A battery vehicle's electrics are wired on the bench on one plate, then lowered into the hull. Datum: midway between the front brackets; x rearward; mm.

- Four welded brackets with M6 nuts: x = 0 and 350, y = ±141. They may lie 1 mm out.
- M4 devices, by centre and screw spacing (x by y): controllers (105, ±90), 158 x 90; contactors (245, 50) and (305, 50), 62 in y; main fuse (363, 8) and minus block (-15, 50), 38 in x; small fuse (377, -66), 44 in y; converter (255, 119), 92 in x; relay (-15, -80), 82 in y; resistor (85, 8), screws at ±(20, 13).
- Circuit board: (285, -83), six M3, at x 0 and ±65, y ±45.
- Room: x = -80 to 400, y = ±155, to pass the isolator switch's studs and the hull's lips on the way down. Nuts can't be reached from below.
- Jolts from rough ground.
- 30 a year.

Nobody can hold a nut under this plate once it is in the hull, so every device screws into the plate itself. That sets the thickness: 6 mm gives an M4 thread 1.5 diameters. In aluminium 5052 the plate weighs 0.44 x 0.30 x 0.006 x 2,680 = 2.1 kg, so it can be lifted in fully wired. Steel of that thickness would weigh nearly three times as much.

At 440 x 300 it covers all the devices and stays 5 mm inside the room at each side.

There are 24 threads M4 and six M3. The laser cuts the outline and the fixing holes; the threaded holes are then drilled and tapped.

The four fixing holes are 8.5 mm for M6 bolts. That gives 1.25 mm of play all round, enough for brackets that welding has moved by 1 mm.

The plate stays bare: a fan draws outside air through the hull, but aluminium 5052 withstands damp without paint.

The part in FreeCAD (millimetres):

```python
"""Electrics plate.

Its origin is the middle of its underside, 170 behind the brief's datum.
The places below are counted from the hull's middle, 120 ahead of that datum.
"""

import FreeCAD as App
import Part
from FreeCAD import Vector

SHELF_XS = (120, 470)
SHELF_Y = 141
BASE_X, BASE_L, BASE_W, BASE_T, BASE_HOLE = 290, 440, 300, 6, 8.5
DEVICES = {  # places on the electrics plate, and their M4 feet
    "controller": ([(225, -90), (225, 90)], [(x, y) for x in (-79, 79) for y in (-45, 45)]),
    "contactor": ([(425, 50), (365, 50)], [(0, -31), (0, 31)]),
    "fuse": ([(483, 8)], [(-19, 0), (19, 0)]),
    "blade": ([(497, -66)], [(0, -22), (0, 22)]),
    "minus": ([(105, 50)], [(-19, 0), (19, 0)]),
    "converter": ([(375, 119)], [(-46, 0), (46, 0)]),
    "relay": ([(105, -80)], [(0, -41), (0, 41)]),
    "resistor": ([(205, 8)], [(-20, -13), (20, 13)]),
}
BOARD_AT = (405, -83)
BOARD_HOLES = [(x, y) for x in (-65, 0, 65) for y in (-45, 45)]
SIDES = (-1, 1)


def cylinders(places, d):
    return [Part.makeCylinder(d / 2, BASE_T + 2, Vector(x - BASE_X, y, -1)) for x, y in places]


DEVICE_SCREWS = [(x + a, y + b) for places, feet in DEVICES.values() for x, y in places for a, b in feet]
BOARD_SCREWS = [(BOARD_AT[0] + a, BOARD_AT[1] + b) for a, b in BOARD_HOLES]
BASE_SCREWS = [(x, s * SHELF_Y) for s in SIDES for x in SHELF_XS]

plate = Part.makeBox(BASE_L, BASE_W, BASE_T, Vector(-BASE_L / 2, -BASE_W / 2, 0))
corners = [e for e in plate.Edges if e.BoundBox.ZLength > BASE_T / 2]
plate = plate.makeFillet(10, corners)

holes = []
for places, d in ((DEVICE_SCREWS, 4), (BOARD_SCREWS, 3), (BASE_SCREWS, BASE_HOLE)):
    holes += cylinders(places, d)

result = plate.cut(holes)
Part.show(result)
```
